This piece carries everything on a 37 g indoor quadcopter and guards its blades all round; 30,000 are needed a year. Measured from the craft's centre and underside, with y forward, four motors sit at x and y ±23.33 with their feet at z 2.8 and a shaft end with a 2 mm clip reaching 0.8 below them, each held from below by three M1.4 screws on a 6.6 mm circle, and turn 35 mm propellers between z 9.8 and 13.2; a battery 11.3 wide, 6 high and 61.4 long slides in along y with its underside at z 0.9, and must stay in against 3.3 N; its lead, two 1.5 mm wires, runs forward from the rear just above it, left of the centre and below z 9 at y -18 to -15.5; two boards on rubber spacers of 2.3 mm bore stack from z 10 to 19.2 at the four points 18.03 from the centre on the x and y axes, held by 1.4 mm thread-forming screws reaching up to 5 mm down, and the lower board's edges lie 13.1 from the centre toward each motor at z 11.6 to 12.4. A USB socket under the lower board is reached from below through the middle of the bay, with the battery out. A wall strike puts 15 N sideways on the guard.

Four guards, motor mounts, battery bay and board posts in one piece save joints and mass, so I mould it in PP, which bends before it cracks. It opens in two halves without slides.

Each duct is 36.5 mm inside, 0.75 mm clear of the blades. Its wall is 0.95 mm at the foot, and 1.25 mm where it faces the centre and joins the plates; the board's edge still clears it by about 0.4 mm. The price of so thin a wall is that a 15 N knock can push it into the blades.

Forked struts carry the motor pads. Those beside the battery rise on a ramp, since the nearer upright leg would stand in the pack's way.

The bay is 11.6 mm wide. Two pads reach down to z 6.55, 0.35 mm into the pack's height, so the frame springs and grips it. Ramps at both ends lead it in.

The posts taper from 2.6 to 2.4 mm, with a narrower tip to start the spacers and a 5.6 mm deep pilot hole.

The part in CadQuery (millimetres):

```python
"""Frame."""

import math
import cadquery as cq

DRAFT, SHUT_OFF, LEAD_IN = 0.6, 4, 30  # degrees; SHUT_OFF is the lean where the halves of a mould close on each other
WHEELBASE = 66
MOTOR_XY = WHEELBASE / 2 / math.sqrt(2)
HOLE_SQUARE = 25.5  # whoop board pattern, turned 45 degrees
POST_R = HOLE_SQUARE / math.sqrt(2)
DUCT_Z, DUCT_TOP = 9, 13
DUCT_BORE_R, DUCT_MOUTH_R, DUCT_LIP_R, DUCT_WALL = 18.25, 18.85, 19.6, 0.95
DUCT_WAIST_Z = 11.2
DUCT_MID_WALL = [(DUCT_MOUTH_R + 0.3, DUCT_TOP - 0.3), (DUCT_BORE_R + 0.4, DUCT_WAIST_Z)]
DOUBLER_ARC, DOUBLER_R = 62, 19.45  # where a duct faces the centre its wall is thicker and has no lip
PAD_Z, PAD_TOP, PAD_HOLE, SCREW_HOLE = 1.5, 2.8, 2.8, 1.6
ARM_ANGLE, ARM_W = 4.5, 4.4
FORK_X, FORK_ANGLE, STRUT_ROOT, STRUT_TIP = 4.15, 28.5, 1.45, 1.15
ARM_BLEND, NECK_BLEND, FORK_BLEND = 3, 4, 1.1
STRUT_T, ELBOW_R, RAMP_R = 1.2, 3.8, 14
PLATE_T, PLATE_IN, PLATE_OUT, PLATE_PAD_D = 1, 15.5, 18, 6.6
PLATE_TOP = DUCT_Z + PLATE_T
POST_D, POST_ROOT_D, POST_TIP_D, POST_TIP_L = 2.4, 2.6, 2.1, 0.5
PILOT_D, POST_PILOT_DEPTH = 1, 5.6  # for 1.4 thread-forming screws
BRIDGE_W, BRIDGE_T, SIDE_BRIDGE_X, REAR_BRIDGE_Y, EYELET_D, EYELET_HOLE, BRIDGE_BLEND = 1.1, 1.2, 23.9, -26.4, 2.6, 1, 0.8
TAB_BACK, TAB_SHOULDER, TAB_TIP, TAB_HALF, TAB_HOLE_Y, TAB_HOLE = 22.2, 25.5, 28.1, 3.2, 23.9, 1.5
TAB_RIB_W, TAB_RIB_H = 1.1, 0.8  # a rib under the tab's pointed edge
BAY_W, BAY_H, BAY_WALL, BAY_FLOOR = 11.6, 6, 1.1, 0.9
BAY_HALF, BAY_WINDOW, BAY_REACH, BAY_HEEL_Z = 5, (8, 4.4), 15.6, 7.4
BAY_TOP_EDGE = [(11, PLATE_TOP), (4, 6)]  # y, z
BAY_STOPS = [(0, 1, 6), (3.7, -1, 3.2)]  # x, end, length: pads under the plates that press on the pack; the rear one leaves room for the lead
BAY_PINCH = 0.35  # the pads are drawn this far into the pack: the plates spring up by it with 6 to 7 N each, and the pack slides at about 8 N
BAY_RAMP = 0.5  # the rise of the ramps at both ends of the floor and of each pad
MOTOR_PCD = 6.6
BOARD_T = 0.8
FLIGHT_FLANGES, VIDEO_FLANGES = (1.6, 0.8), (3.3, 1.9)  # below and above the board
FLIGHT_Z = PLATE_TOP + FLIGHT_FLANGES[0]
VIDEO_DAMPER_Z = FLIGHT_Z + BOARD_T + FLIGHT_FLANGES[1]
VIDEO_Z = VIDEO_DAMPER_Z + VIDEO_FLANGES[0]
POST_TOP = VIDEO_Z + BOARD_T + VIDEO_FLANGES[1]


def polar(radius, angle):
    return radius * math.cos(math.radians(angle)), radius * math.sin(math.radians(angle))


def ramp_run(rise):
    """The length of a lead-in."""
    return rise / math.tan(math.radians(LEAD_IN))


def hanging(plan, top, depth):
    """A plan drawn on z = 0, hung from the height top, and narrowing downward by the draft."""
    return cq.Workplane(obj=plan).extrude(depth, taper=DRAFT).mirror("XY", (0, 0, top / 2))


def four_ducts(shape):
    """A solid drawn about the front left motor's axis, at all four motors."""
    return shape.translate((-MOTOR_XY, MOTOR_XY, 0)).mirror("YZ", union=True).mirror("XZ", union=True)


def strut_plan():
    """Three arms, each forking into two struts."""
    along, across = cq.Vector(*polar(1, FORK_ANGLE)), cq.Vector(*polar(1, FORK_ANGLE + 90))
    root = cq.Vector(FORK_X, 0)
    tip = root + along * (DUCT_LIP_R - FORK_X + 1)
    neck = root + across * (STRUT_ROOT / 2)
    neck = neck + along * ((ARM_W / 2 - neck.y) / along.y)
    half = [tip - across * (STRUT_TIP / 2), tip + across * (STRUT_TIP / 2), neck]
    crotch = cq.Vector(FORK_X + STRUT_ROOT / 2 / along.y, 0)
    armpit = cq.Vector(*polar(ARM_W / 2 / math.sin(math.radians(60)), 60))
    arm = [cq.Vector(p.x, -p.y) for p in half[::-1]] + [crotch] + half + [armpit]
    points = [
        cq.Vector(*polar(p.Length, ARM_ANGLE + turn + math.degrees(math.atan2(p.y, p.x))))
        for turn in (0, 120, 240)
        for p in arm
    ]
    plan = cq.Face.makeFromWires(cq.Wire.makePolygon(points, close=True))
    for corner, blend in ((armpit, ARM_BLEND), (neck, NECK_BLEND), (crotch, FORK_BLEND)):
        plan = plan.fillet2D(blend, [v for v in plan.Vertices() if abs(v.Center().Length - corner.Length) < 1e-4])
    return plan


def bowl_lines(ramp):
    """Underside and top of the struts in section. The arm beside the battery rises on a ramp; the others have an upright leg."""
    if ramp:
        under = [(0, PAD_Z), (RAMP_R, PAD_Z), (DUCT_BORE_R + DUCT_WALL, DUCT_Z)]
        return under, [(0, PAD_TOP), (RAMP_R - STRUT_T / 2, PAD_TOP), (DUCT_BORE_R + 0.2, DUCT_Z + STRUT_T)]
    lean = (DUCT_Z - PAD_TOP) * math.tan(math.radians(SHUT_OFF))
    under = [(0, PAD_Z), (DUCT_BORE_R + STRUT_T - lean, PAD_Z), (DUCT_BORE_R + STRUT_T, DUCT_Z)]
    return under, [(0, PAD_TOP), (DUCT_BORE_R - lean, PAD_TOP), (DUCT_BORE_R, DUCT_Z)]


def bowl_sector(section, ramp):
    """A section turned through the ramp's third of the duct, or through the rest."""
    return (
        cq.Workplane("XZ")
        .placeSketch(section)
        .revolve(120 if ramp else 240, (0, 0), (0, 1))
        .rotate((0, 0, 0), (0, 0, 1), ARM_ANGLE + (-60 if ramp else 60))
    )


def bowl(ramp):
    """The shell that the struts lie in; the upright legs run on as ribs to the duct's lip."""
    under, over = bowl_lines(ramp)
    rib_top = [] if ramp else [(DUCT_LIP_R - 0.05, DUCT_TOP - 0.3), *DUCT_MID_WALL]
    section = (
        cq.Sketch()
        .polygon([*under, *rib_top, *over[::-1], under[0]])
        .vertices(cq.selectors.NearestToPointSelector((*under[1], 0)))
        .fillet(ELBOW_R)
        .reset()
        .vertices(cq.selectors.NearestToPointSelector((*over[1], 0)))
        .fillet(ELBOW_R - STRUT_T)
        .reset()
    )
    return bowl_sector(section, ramp)


def doubler_sector(points):
    """A section turned through the arc where the duct faces the centre."""
    return (
        cq.Workplane("XZ")
        .polyline(points)
        .close()
        .revolve(DOUBLER_ARC, (0, 0), (0, 1))
        .rotate((0, 0, 0), (0, 0, 1), -45 - DOUBLER_ARC / 2)
    )


def duct():
    struts = hanging(strut_plan(), DUCT_TOP, DUCT_TOP).intersect(bowl(True).union(bowl(False)))
    bore = (
        cq.Workplane("XZ")
        .moveTo(0, DUCT_Z)
        .lineTo(DUCT_BORE_R, DUCT_Z)
        .lineTo(DUCT_BORE_R + 0.04, DUCT_WAIST_Z)
        .tangentArcPoint((DUCT_MOUTH_R, DUCT_TOP), relative=False)
        .lineTo(0, DUCT_TOP)
        .close()
        .revolve(360, (0, 0), (0, 1))
    )
    ring = (
        cq.Workplane("XZ")
        .moveTo(0, DUCT_Z)
        .lineTo(DUCT_BORE_R + DUCT_WALL, DUCT_Z)
        .lineTo(DUCT_BORE_R + DUCT_WALL + 0.04, DUCT_WAIST_Z - 0.3)
        .tangentArcPoint((DUCT_LIP_R, DUCT_TOP - 0.3), relative=False)
        .lineTo(DUCT_LIP_R, DUCT_TOP)
        .lineTo(0, DUCT_TOP)
        .close()
        .revolve(360, (0, 0), (0, 1))
        .cut(bore)
    )
    doubler = doubler_sector(
        [(DUCT_BORE_R + 0.5, DUCT_Z), (DOUBLER_R + 0.05, DUCT_Z), (DOUBLER_R, DUCT_TOP), (DUCT_MOUTH_R + 0.3, DUCT_TOP)]
    )
    lip = doubler_sector(
        [(DOUBLER_R + 0.05, DUCT_Z), (DUCT_LIP_R + 1, DUCT_Z), (DUCT_LIP_R + 1, DUCT_TOP), (DOUBLER_R, DUCT_TOP)]
    )
    holes = (
        cq.Workplane("XY")
        .circle(PAD_HOLE / 2)
        .polarArray(MOTOR_PCD / 2, ARM_ANGLE, 360, 3)
        .circle(SCREW_HOLE / 2)
        .extrude(PAD_TOP + 1)
    )
    return ring.union(doubler).cut(lip).union(struts).cut(holes)


def duct_discs(radius, z, height):
    return (
        cq.Workplane("XY", origin=(0, 0, z))
        .rarray(2 * MOTOR_XY, 2 * MOTOR_XY, 2, 2)
        .circle(radius)
        .extrude(height)
    )


def bay_profile():
    """The bay's side wall, front half: its lower edge, then its top edge."""
    return [(BAY_HALF, 0), (BAY_REACH, BAY_HEEL_Z)], [(BAY_REACH, PLATE_TOP), *BAY_TOP_EDGE]


def bay_slab(width):
    """A block between the bay's walls, wider toward the top by the draft."""
    spread = PLATE_TOP * math.tan(math.radians(DRAFT))
    return (
        cq.Workplane("XZ")
        .polyline([(-width / 2, 0), (width / 2, 0), (width / 2 + spread, PLATE_TOP + 1), (-width / 2 - spread, PLATE_TOP + 1)])
        .close()
        .extrude(BAY_REACH + 1, both=True)
    )


def ramped(half, root, land):
    """The section of the bay's floor or of a pad, from its root to the land that the pack slides on."""
    side = [(half, root), (half, land + math.copysign(BAY_RAMP, root - land)), (half - ramp_run(BAY_RAMP), land)]
    return side + [(-y, z) for y, z in side[::-1]]


def make_bay():
    lower, upper = bay_profile()
    floor = (
        cq.Workplane("YZ")
        .polyline(ramped(BAY_HALF, 0, BAY_FLOOR))
        .close()
        .extrude((BAY_W + BAY_WALL) / 2, both=True)
    )
    window = cq.Workplane("XY").rect(*BAY_WINDOW).extrude(BAY_FLOOR).edges("|Z").fillet(1)
    return (
        cq.Workplane("YZ")
        .polyline([*lower, *upper, *[(-y, z) for y, z in (lower + upper)[::-1]]])
        .close()
        .extrude(BAY_W, both=True)
        .intersect(bay_slab(BAY_W + 2 * BAY_WALL))
        .cut(bay_slab(BAY_W))
        .union(floor)
        .cut(window)
    )


def make_posts():
    post = (
        cq.Workplane("XZ")
        .polyline([
            (0, PLATE_TOP),
            (POST_ROOT_D / 2, PLATE_TOP),
            (POST_D / 2, POST_TOP - POST_TIP_L),
            (POST_TIP_D / 2, POST_TOP),
            (PILOT_D / 2 + 0.02, POST_TOP),
            (PILOT_D / 2 - 0.04, POST_TOP - POST_PILOT_DEPTH),
            (0, POST_TOP - POST_PILOT_DEPTH),
        ])
        .close()
        .revolve(360, (0, 0), (0, 1))
        .val()
    )
    return cq.Workplane("XY").polarArray(POST_R, 0, 360, 4).eachpoint(lambda loc: post.moved(loc))


def make_frame():
    # plates that tie the ducts together and carry the posts
    plate_pads = (
        cq.Workplane("XY", origin=(0, 0, DUCT_Z))
        .polarArray(POST_R, 0, 360, 4)
        .circle(PLATE_PAD_D / 2)
        .extrude(PLATE_T)
    )
    plates = (
        cq.Workplane("XY", origin=(0, 0, DUCT_Z))
        .polarArray((PLATE_IN + PLATE_OUT) / 2, 0, 360, 4)
        .rect(PLATE_OUT - PLATE_IN, 14)
        .extrude(PLATE_T)
        .cut(duct_discs(DUCT_BORE_R + 0.6, DUCT_Z, PLATE_T))
        .union(plate_pads)
    )
    frame = four_ducts(duct()).union(plates).union(make_bay()).union(make_posts())
    for x, end, length in BAY_STOPS:
        stop = (
            cq.Workplane("YZ", origin=(x, end * (PLATE_IN + PLATE_OUT) / 2, 0))
            .polyline(ramped((PLATE_OUT - PLATE_IN) / 2, DUCT_Z, BAY_FLOOR + BAY_H - BAY_PINCH))
            .close()
            .extrude(length / 2, both=True)
        )
        frame = frame.union(stop)

    # eyelet bridges and the pointed nose tab, blended into the ducts
    eyelets = [
        cq.Location((SIDE_BRIDGE_X, 0, 0), (0, 0, 1), 90),
        cq.Location((-SIDE_BRIDGE_X, 0, 0), (0, 0, 1), 90),
        cq.Location((0, REAR_BRIDGE_Y, 0)),
    ]
    nose = [(6, TAB_SHOULDER), (TAB_HALF, TAB_SHOULDER), (0, TAB_TIP), (-TAB_HALF, TAB_SHOULDER), (-6, TAB_SHOULDER)]
    bridge_z = DUCT_TOP - BRIDGE_T
    level = cq.Workplane("XY", origin=(0, 0, bridge_z)).plane
    eyes = cq.Workplane(level).pushPoints(eyelets).circle(EYELET_D / 2).extrude(BRIDGE_T)
    tab = cq.Workplane(level).polyline([(6, TAB_BACK), *nose, (-6, TAB_BACK)]).close().extrude(BRIDGE_T)
    holes = (
        cq.Workplane(level)
        .pushPoints(eyelets)
        .circle(EYELET_HOLE / 2)
        .pushPoints([(0, TAB_HOLE_Y)])
        .circle(TAB_HOLE / 2)
        .extrude(BRIDGE_T)
    )
    ties = (
        cq.Workplane(level)
        .pushPoints(eyelets)
        .rect(11, BRIDGE_W)
        .extrude(BRIDGE_T)
        .union(eyes)
        .union(tab)
        .union(duct_discs(DUCT_BORE_R + DUCT_WALL, bridge_z, BRIDGE_T))
        .edges("|Z")
        .filter(lambda e: min(abs(e.Center().x), abs(e.Center().y)) < 6 and abs(abs(e.Center().y) - MOTOR_XY) > 1e-4)
        .fillet(BRIDGE_BLEND)
        .cut(holes)
        .cut(duct_discs(DUCT_MOUTH_R + 0.1, bridge_z, BRIDGE_T))
    )
    rib = (
        cq.Workplane("XY", origin=(0, 0, bridge_z - TAB_RIB_H))
        .polyline([(x, y + 1) for x, y in nose] + [(x, y - TAB_RIB_W) for x, y in nose[::-1]])
        .close()
        .extrude(TAB_RIB_H)
        .intersect(ties.translate((0, 0, -TAB_RIB_H)))
    )
    return frame.union(ties).union(rib)


result = make_frame()
```
